- A straight edge that keeps an optical head's riser upright while its height is set by hand.
- Datum: the post's flat face, with heights from the deck.
- Post: M2.5 threads on one upright line at heights 17, 41 and 65 mm. M2.5 x 8 screws are used.
- Riser: slides on the same face, 4 mm thick. Its near edge runs 3 mm from the line of threads, and its lower end is at 14 mm, moving 2 down and 1 up.
- The post's foot is 8 mm high, and the riser's crosspiece comes down to 73 mm.
- Left and right heads each need one, with the riser on opposite sides of the thread line: 240 a year.
- Only hand force. Close to a light sensor, in a clean room.

One bar serves both hands if it is symmetrical, so the holes lie on the middle of a 6 mm width. Either long edge is then 3 mm from the screws and can guide a riser.

The strip runs from 12 to 70 mm above the deck. It clears the foot by 4 mm and the lowered crosspiece by 3. Over the whole adjustment at least 55 mm of the riser's edge lies against it, which keeps the head from tilting.

Its 4 mm thickness matches the riser, so the full edge bears. It also leaves 4 mm of each screw in the post. The three holes are 2.9 mm, and the 4.5 mm screw heads stay within the width.

I mill it from 6061 flat bar, because the edges must be straight and parallel, and anodise it black against stray light.

The model, in build123d:

```python
"""Guide strip. Origin: on the deck, under the middle of the face that bears on the post."""

from build123d import *

CLEAR = {2: 2.4, 2.5: 2.9, 3: 3.4, 4: 4.5}
STRIP_T, STRIP_Y, STRIP_Z = 4, (212.5, 218.5), (12, 70)
STRIP_MID, STRIP_SCREW_Z = sum(STRIP_Y) / 2, (17, 41, 65)
UP = (0, 0, 0)
RIGHT = (0, 90, 0)
UNDER = (Align.CENTER, Align.CENTER, Align.MAX)


def spot(x, y, z, facing=UP):
    return Location((x, y, z), facing)


def slab(x, y, z, mode=Mode.ADD):
    """A box between the limits x, y and z."""
    with Locations((sum(x) / 2, sum(y) / 2, sum(z) / 2)):
        Box(abs(x[1] - x[0]), abs(y[1] - y[0]), abs(z[1] - z[0]), mode=mode)


def less(limits, origin):
    return tuple(v - origin for v in limits)


def bore(d, depth):
    """A flat-bottomed or through hole under each current location."""
    Cylinder(d / 2, depth, align=UNDER, mode=Mode.SUBTRACT)


with BuildPart() as strip:
    slab((-STRIP_T, 0), less(STRIP_Y, STRIP_MID), STRIP_Z)
    with Locations([spot(0, 0, z, RIGHT) for z in STRIP_SCREW_Z]):
        bore(CLEAR[2.5], STRIP_T)

result = strip.part
```
